- The part keeps a row of balls from falling out of a slide's table when the table is taken off its rail, and steers them into the turns at both ends.
- Datum: middle of the ball circuit, at the balls' height; x points to the rail.
- Balls: 1.588 mm. The loaded row runs at x 1.8 from y -12.5 to 12.5, and then turns about (0, ±12.5) on a 1.8 mm radius.
- Rail: a vee groove whose mouth is at x 2.1. In its root is a slot 0.8 mm high that ends at x 3.15. The rail slides past; there must be no contact.
- End seats: plastic caps in pockets 1.8 mm high, closed by a plate. They support the band from outside at 3.0 mm radius, from 60° to 145° into each turn.
- Greased, dry air; 6,000 a year.

Behind the balls there is only the slot in the rail's groove, so the part must be a thin strip that spans the whole 25 mm row unsupported. Hard 301 strip, 0.3 mm thick, is springy enough for that and does not rust.

Along the row the strip is 0.5 mm high, which leaves 0.15 mm to each side of the slot and to its root. Its inner face is at x 2.7, about 0.1 mm from the balls, so it carries nothing while the rail is there.

Both ends curl round the turns to 145°. The balls therefore meet steel on a tangent, with no scoop to catch them. From 42° into the turn, where the strip is leaving the groove, it widens to 1.75 mm on a 0.6 mm taper. The wide ends stand between pocket floor and plate and keep the band at the right height.

It is blanked and curled in a progressive die, with a carrier holding its middle.

The part in CadQuery (millimetres):

```python
"""Ball band. A steel strip that keeps the loaded row in the table when that is off the rail, and takes the balls into both turns on a tangent.

Its origin is the middle of the circuit. Its wide ends stand in the caps, between the pockets' floor and the plate that closes them."""

import cadquery as cq

PLAY = 0.05  # the whole clearance of caps and wide ends in the pockets' height
ROW_L, TURN_R = 25, 1.8
PASSAGE_W = 1.8  # the return passage is as high as it is wide
TURN_WALL_R = TURN_R + PASSAGE_W / 2
CAP_T = PASSAGE_W - PLAY  # the caps' thickness, so that the plate always seats on the table and not on them
STRIP_T, STRIP_W, STRIP_H = 0.3, 0.5, CAP_T  # the ball band: thickness, and width along the row and in the turns
STRIP_WIDENS, STRIP_WRAP, STRIP_TAPER = 42, 145, 0.6  # degrees into a turn at which it widens and ends, and its taper

section = cq.Workplane("XZ", origin=(0, ROW_L / 2, 0)).center(TURN_WALL_R + STRIP_T / 2, 0)
axis = (-TURN_WALL_R - STRIP_T / 2, 0), (-TURN_WALL_R - STRIP_T / 2, 1)  # the turn's, seen from the section

wide_end = (
    section.rect(STRIP_T, STRIP_H)
    .revolve(STRIP_WRAP - STRIP_WIDENS, *axis)
    .faces("<Y").edges("|X").chamfer(STRIP_TAPER)
    .rotate((0, ROW_L / 2, 0), (0, ROW_L / 2, 1), STRIP_WIDENS)
)
half = (
    section.rect(STRIP_T, STRIP_W)
    .extrude(ROW_L / 2)
    .union(section.rect(STRIP_T, STRIP_W).revolve(STRIP_WIDENS, *axis, combine=False))
    .union(wide_end)
)
band = half.union(half.mirror("XZ"))

result = band
```
